- Closes the underside of a driverless stacker's body below its battery, against dirt and splashes from the floor.
- Datum: the truck's centreline is x = 0, and the front wall's rear face is y = 0.
- Mates with the front wall at y = 0, the rear wall at y = 229 mm and the skirt's inner faces at x = ±395 mm. All are steel and welded into one frame.
- Lies on two lengthwise steel bars, 100 mm wide, centred on x = ±195 mm.
- The battery hangs clear above, its middle at x = 0, y = 78 mm. Its underside is 168 mm above the bars.
- Bears a fitter's hand: 200 N anywhere.
- Liquid must not stand in the space above it.
- 200 a year.

The part fills a rectangle between four walls and carries almost nothing, so it is a flat blank: 790 x 229 mm, laser cut from 3 mm S235, which welds to its neighbours and is coated with them.

Thickness follows from the hand. Even if a strip only 50 mm wide bore all 200 N across the 229 mm between the walls, it would see 200 x 229 / 4 / 75 mm³ = 153 MPa, below the steel's yield. The real plate is held on all sides and by the bars, so it sees much less. At 3 mm it weighs 4.2 kg.

With walls all round, the floor forms a tray. A 30 mm hole at x = 0, y = 78 mm drains it. It lies between the two bars, so neither covers it. No flanges are needed, as the walls stiffen every edge.

The model, in CadQuery:

```python
"""Battery floor.

Here the front wall's rear face, the brief's y = 0, lies at y = 426. The underside is at z = 0.
"""

import cadquery as cq

HALF = 401
SKIRT_T = 6
INSIDE = HALF - SKIRT_T
BULKHEAD_Y, WALL_T, REAR_T, FLOOR_T = 420, 6, 5, 3
MAST_Y = 660
BATTERY_Y = 504

Y0, Y1 = BULKHEAD_Y + WALL_T, MAST_Y - REAR_T

floor = (
    cq.Workplane("XY")
    .center(0, (Y0 + Y1) / 2)
    .rect(2 * INSIDE, Y1 - Y0)
    .extrude(FLOOR_T)
    .cut(cq.Workplane("XY").center(0, BATTERY_Y).circle(30 / 2).extrude(FLOOR_T))
)

result = floor
```
